A racing quadcopter carries its four motors on two identical pieces, each holding two motors at 90 degrees. Positions are from the craft's centre.

- Motor axes: 75 mm out. Each motor has four M2 screws on a circle of 12 to 14 mm, and a shaft end about 6 mm across that stands 1 mm below its base.
- Roots: 3.5 mm thick, clamped between plates with lobes 6 mm wide that reach 22.3 mm out. M2 screws pass at 10.6 and 19.7 mm on each arm. The second piece, turned half round, meets this one at the centre.
- A 10 mm battery strap, up to 2 mm thick, passes under the roots through the centre, square to the line midway between the arms.
- On that midway line, 18 mm out, a screw with a 3.8 mm head is driven from below.
- Each motor lifts 5 N and may rise 0.3 mm. A 50 N vertical knock on a tip must leave no bend.
- Tips within 100 mm; about 12 g at most.
- Wet grass. The workshop cuts no carbon or glass laminate.
- 600 a year.

With laminate ruled out, stiffness for weight leads to 7075-T6, milled from 4 mm plate and anodised.

Each arm is 6 mm wide. Flutes up to 2.5 mm deep underneath take out 2.3 g and leave about 10 g. The motor rises about 0.2 mm. The knock gives 50 x 46.2 / 6.6 = 350 MPa in the long flute, 44 mm out, against a yield of about 500 MPa.

A curved brace 3.1 mm wide ties the arms together, so four spread screws hold their angle. The window behind it lets the driver reach the screw at 18 mm. The root is mitred through the centre to bear on the other piece, and half of an 11 x 2.2 mm strap tunnel is cut into its underside.

Slots 2.3 mm wide fit both motor circles, and a 7 mm recess, 1.5 deep, clears the shaft. A pointed guard runs 15.2 mm past the motor's axis and keeps blows on the tip off the motor.

CAD program (CadQuery, mm):

```python
"""Arm pair."""

import math
import cadquery as cq

ARM_T = 3.5
EDGE = 0.25  # chamfer on arms and plates
M2_CLEAR = 2.2
MOTOR_R = 75.0
ARM_W = 6.0
ROOT_HOLES = (10.6, 19.7)  # from the centre, along each arm
BRACE_W, BRACE_R, BRACE_CENTRE, BRACE_BLEND = 3.1, 64.5, 63.0, 25.0
CORNER_R = 0.8  # corners of windows and pockets take a 1.5 cutter
PAD = [(-10.6, ARM_W / 2, 6), (-5.1, 7.9, 2.5), (0, 5.8, 2.5), (5.3, 7.9, 2.5), (8.2, 4.5, 5), (15.2, 1.6, 1)]
MOTOR_CIRCLES, SLOT_W = (12.0, 14.0), 2.3  # 4 x M2 motor base, on a circle of 12 to 14
RECESS_D, RECESS_DEPTH = 7.0, 1.5  # clears the motor's shaft and clip
GUARD_WINDOW = (6.9, 15.2, 3.2)  # triangles: base and tip from the motor's axis, half width
NECK_POCKET, NECK_DEPTH = (-6.8, -15.6, 3.0), 1.0
STRAP_W, STRAP_H = 11.0, 2.2  # a tunnel under the roots takes a 10 mm battery strap across the lower plate
FLUTES = [((14.2, 3.0), (16.2, 3.0), 2.5), ((36, 3.0), (57, 3.6), 2.5), ((62.2, 3.8), (78.4, 4.6), 1.2)]  # each end's (place, width), and the depth
BRACE_FLUTE_W, BRACE_FLUTE_DEPTH, BRACE_FLUTE_ARC = 1.5, 2.5, 34
WEB = 24.8  # the square between the lobes
ARM_SPOTS = [spot for r in ROOT_HOLES for spot in ((r, 0), (0, r))]


def rounded_outline(corners):
    """A sketch from (x, y, radius) corners."""
    points = [corner[:2] for corner in corners]
    sketch = cq.Sketch().polygon(points + points[:1])
    for x, y, radius in corners:
        if radius:
            sketch = sketch.reset().vertices(cq.selectors.NearestToPointSelector((x, y, 0))).fillet(radius)
    return sketch.reset()


def both_arms(shape):
    """A shape on the arm along +X, and again on the arm along +Y."""
    return shape.union(shape.rotate((0, 0, 0), (0, 0, 1), 90))


def triangle(base, tip, half, depth):
    """A triangle with round corners, from the top of the arm down."""
    return (
        cq.Workplane("XY", origin=(MOTOR_R, 0, ARM_T))
        .polyline([(base, half), (base, -half), (tip, 0)])
        .close()
        .extrude(-depth)
        .edges("|Z")
        .fillet(CORNER_R)
    )


def brace_reach(radius):
    """Where a circle about the brace's centre meets the side of an arm."""
    return BRACE_CENTRE - math.sqrt(radius**2 - (BRACE_CENTRE - ARM_W / 2) ** 2)


def between_arms(radius):
    """The corner between the arms, out to a circle about the brace's centre."""
    half, reach = ARM_W / 2, brace_reach(radius)
    middle = BRACE_CENTRE - radius / math.sqrt(2)
    return (
        cq.Workplane("XY")
        .moveTo(half, half)
        .lineTo(reach, half)
        .threePointArc((middle, middle), (half, reach))
        .close()
        .extrude(ARM_T)
    )


def arm_blank():
    """Arms along +X and +Y, and the brace between them."""
    half = ARM_W / 2  # the root is mitred through the centre and bears on the other pair's
    side = [(MOTOR_R + x, y, radius) for x, y, radius in PAD]
    arm = [(x, -y, radius) for x, y, radius in side] + side[::-1]
    arms = rounded_outline([(half, -half, 0), *arm, (half, half, 0), *[(y, x, radius) for x, y, radius in arm[::-1]], (-half, half, 0)])
    reach = brace_reach(BRACE_R)
    return (
        cq.Workplane("XY")
        .placeSketch(arms)
        .extrude(ARM_T)
        .union(between_arms(BRACE_R))
        .edges(
            cq.selectors.NearestToPointSelector((reach, half, ARM_T / 2))
            + cq.selectors.NearestToPointSelector((half, reach, ARM_T / 2))
        )
        .fillet(BRACE_BLEND)
    )


def motor_slots():
    inner, outer = (d / 2 for d in MOTOR_CIRCLES)
    return (
        cq.Workplane("XY", origin=(MOTOR_R, 0, 0))
        .polarArray((inner + outer) / 2, 45, 360, 4)
        .slot2D(outer - inner + SLOT_W, SLOT_W)
        .extrude(ARM_T)
    )


def flute(inner, outer, depth):
    """A round-ended slot along X that widens from one (place, width) to the other."""
    (x0, w0), (x1, w1) = inner, outer
    taper = math.asin((w1 - w0) / 2 / (x1 - x0))
    flanks = [
        (x - w / 2 * math.sin(taper), side * w / 2 * math.cos(taper))
        for x, w, side in ((x0, w0, -1), (x1, w1, -1), (x1, w1, 1), (x0, w0, 1))
    ]
    return (
        cq.Workplane("XY")
        .moveTo(*flanks[0])
        .lineTo(*flanks[1])
        .threePointArc((x1 + w1 / 2, 0), flanks[2])
        .lineTo(*flanks[3])
        .threePointArc((x0 - w0 / 2, 0), flanks[0])
        .close()
        .extrude(depth)
    )


def brace_flute():
    """A round-ended slot along the middle of the brace."""
    middle, half = BRACE_R + BRACE_W / 2, BRACE_FLUTE_W / 2
    inner, outer = middle - half, middle + half
    c, s = math.cos(math.radians(BRACE_FLUTE_ARC / 2)), math.sin(math.radians(BRACE_FLUTE_ARC / 2))
    end_x, end_y = middle * c - half * s, middle * s + half * c
    return (
        cq.Workplane("XY", origin=(BRACE_CENTRE, BRACE_CENTRE, 0))
        .transformed(rotate=(0, 0, 225))
        .moveTo(inner * c, -inner * s)
        .threePointArc((inner, 0), (inner * c, inner * s))
        .threePointArc((end_x, end_y), (outer * c, outer * s))
        .threePointArc((outer, 0), (outer * c, -outer * s))
        .threePointArc((end_x, -end_y), (inner * c, -inner * s))
        .close()
        .extrude(BRACE_FLUTE_DEPTH)
    )


window = between_arms(BRACE_R + BRACE_W).edges("|Z").fillet(CORNER_R)
recess = cq.Workplane("XY", origin=(MOTOR_R, 0, ARM_T)).circle(RECESS_D / 2).extrude(-RECESS_DEPTH)
arm = (
    arm_blank()
    .cut(window)
    .cut(both_arms(triangle(*GUARD_WINDOW, ARM_T)))
    .cut(both_arms(recess))
    .cut(both_arms(triangle(*NECK_POCKET, NECK_DEPTH)))
)
arm = arm.faces("<Z or >Z").edges().chamfer(EDGE)
arm = arm.cut(both_arms(motor_slots()))
arm = arm.cut(cq.Workplane("XY").pushPoints(ARM_SPOTS).circle(M2_CLEAR / 2).extrude(ARM_T))

# Underside: half of the strap's tunnel, and the flutes
strap = cq.Workplane("XY").box(STRAP_W, WEB, STRAP_H, centered=(True, True, False))
arm = arm.cut(strap.rotate((0, 0, 0), (0, 0, 1), 45))
for inner, outer, depth in FLUTES:
    arm = arm.cut(both_arms(flute(inner, outer, depth)))
arm = arm.cut(brace_flute())

result = arm
```
